- Purpose: hold a battery housing down in its cradle on an underwater vehicle. Two are used per housing.
- The housing is an acrylic tube, 88.9 mm outside. It must be gripped without point loads.
- The cradle is 10 wide and covers the lower half of the tube. Its lugs end 0.5 below the plane through the tube's axis. In each lug, 49.5 from the axis, an M3 thread runs from 3.5 to 7.5 below that plane.
- A filled housing weighs 1.36 kg. A jerk at twice its weight puts about 13 N on each strap. A sideways haul on the vehicle can push the tube across the joint with about 55 N at one cradle.
- Wet service, opened with one hex key.
- Yearly need: 120.

With so little to hold, the strap's real task is an even grip on acrylic. I make it a half ring with the tube's own 44.45 radius, printed in PA12, which is softer than the tube and doesn't rust.

The band is 4 mm thick and 10 wide, to match the cradle. Its lugs stop 0.5 mm above the axis plane, so with the cradle's lugs there is a 1 mm gap. The screws therefore pull on the tube and not lug against lug.

Each M3 head seats 6.5 above the plane in a recess, with 6 mm of nylon under it. A 16 mm screw then passes right through the cradle's thread. The recess bites into the band and leaves about 34 mm² there. A sideways push lands on the cradle's flank, which turns less than its 55 N into lift. Even the whole 55 N on one screw is only 1.6 MPa of pull over that section, but the screw stands 3.7 mm outside the section's middle, and the bending adds about 11 MPa. Printed PA12 bears some 45 MPa, so hauling does no harm. Tightening is what loads it: by the same sum, about 190 N in a screw reaches that strength, and little more than 0.1 N·m gives it. A hex key turned by hand easily gives three times that, so the screws are set with a torque driver, to 0.05 N·m. That is about 80 N in each, still more than the haul, and some 20 MPa in the strap.

The model, in OpenSCAD:

```openscad
// Strap. The tube's axis is z; x points up from the plane through that axis, away from the cradle.

$fn = 96;

M3_CLEAR = 3.4;
M3_CBORE = 6.2;
BATTERY_OD = 88.9;
CLAMP_T = 10;
STRAP_R = 48.5;
LUG_AT = 49.5;
LUG_H = 8;
CLAMP_GAP = 1;
LUG_SEAT = 6.5;
SIDES = [1, -1];
RING_FN = 360;
eps = 0.01;


module drill(d, depth) {
    translate([0, 0, -depth])
        cylinder(d = d, h = depth);
}


// Hole for an M3 cap screw whose head seats at the origin.
module counterbore(through, above) {
    translate([0, 0, eps])
        drill(M3_CLEAR, through + eps);
    translate([0, 0, above])
        drill(M3_CBORE, above);
}


module lug_outline() {
    hull()
        for (s = SIDES)
            translate([s * LUG_AT, 0])
                circle(d = CLAMP_T);
}


difference() {
    union() {
        linear_extrude(CLAMP_T, center = true)
            difference() {
                circle(STRAP_R, $fn = RING_FN);
                translate([CLAMP_GAP / 2 + 1 - 2 * STRAP_R, -1.5 * STRAP_R])
                    square([2 * STRAP_R, 3 * STRAP_R]);
            }
        translate([CLAMP_GAP / 2, 0, 0])
            rotate([90, 0, 90])
                linear_extrude(LUG_H - CLAMP_GAP / 2)
                    lug_outline();
    }
    cylinder(d = BATTERY_OD, h = 2 * CLAMP_T, center = true, $fn = RING_FN);
    for (s = SIDES)
        translate([LUG_SEAT, s * LUG_AT, 0])
            rotate([0, 90, 0])
                counterbore(LUG_SEAT, 14);
}
```
